- What it does: passes a locknut's clamping force to a bearing's inner ring, and gives a shaft seal its running surface.
- Datum: the bearing's end face; distances run toward the nut.
- Shaft: 50 mm diameter. Its M50 × 1.5 thread starts at 12 mm, after a relief groove.
- Seal: 62 × 85 × 10 mm, from 2 to 12 mm, pushed on from the nut's side.
- Fixed housing ends at 12 mm, flush with the seal in its 85 mm bore. The turning locknut is 70 mm across and must touch neither.
- Nut's contact face: 50 to 62 mm diameter.
- Axial load 10 kN; 1.2 rpm at most.
- Grease inside, welding dust outside.
- 40 needed each year.

The seal fixes the outside at 62 mm and the shaft fixes the bore, so length and edges are what remain to choose. I make the sleeve 14 mm long. It covers the seal's whole width and carries the nut 2 mm clear of the seal and the housing's end. It also reaches 2 mm past the start of the thread, so the nut tightens on the sleeve before it runs out of thread.

The bore is 50.1 mm, which slides over shaft and thread. Inside its chamfers, the end face at the nut is about 590 mm², so 10 kN gives 17 MPa.

It is turned from C45 hollow bar and ground on the outside, because a turned surface would wear the lip. A chamfer at the nut's end, 2 mm deep and 4 mm long, leads the seal on. A lip for a 62 mm shaft needs a start of 58 mm and a slope of 15 to 30°, or it can catch and be cut. This chamfer starts at 58 mm and slopes at 27°, where a plain 1 mm chamfer would start at 60 mm. The full 62 mm ends 10 mm from the bearing. The lip faces the grease, in the seal's half nearer the bearing, so it still runs on the full 62 mm.

CAD program (FreeCAD, mm):

```python
"""Seal sleeve. z = 0 is the nut's end; the bearing's end face, the brief's datum, lies at z = SLEEVE_L."""

import math
import FreeCAD as App
import Part
from FreeCAD import Vector

LEAD = 1  # three edges have a chamfer of half this
SEAL_LEAD_DEPTH, SEAL_LEAD_L = 2, 4  # chamfer of the outside edge at the nut's end; the seal's lip starts on 58 mm and climbs at 27 degrees
LOWER_BEARING = (50, 80, 20, 15.5)
LOWER_SEAL = (62, 85)
SLEEVE_L = 14


def chamfered(corners):
    """The points of a half section (r, z); a third number chamfers that corner."""
    points = []
    for k, (r, z, *size) in enumerate(corners):
        for other in (corners[k - 1], corners[(k + 1) % len(corners)]) if size else ():
            share = size[0] / math.hypot(other[0] - r, other[1] - z)
            points.append((r + (other[0] - r) * share, z + (other[1] - z) * share))
        points += [] if size else [(r, z)]
    return points


def half_section(corners):
    points = [Vector(r, 0, z) for r, z in chamfered(corners)]
    return Part.Face(Part.makePolygon(points + points[:1]))


SLEEVE_SECTION = [(LOWER_BEARING[0] / 2 + 0.05, 0, LEAD / 2), (LOWER_SEAL[0] / 2 - SEAL_LEAD_DEPTH, 0), (LOWER_SEAL[0] / 2, SEAL_LEAD_L), (LOWER_SEAL[0] / 2, SLEEVE_L, LEAD / 2), (LOWER_BEARING[0] / 2 + 0.05, SLEEVE_L, LEAD / 2)]

sleeve = half_section(SLEEVE_SECTION).revolve(Vector(0, 0, 0), Vector(0, 0, 1), 360)

result = sleeve
Part.show(result)
```
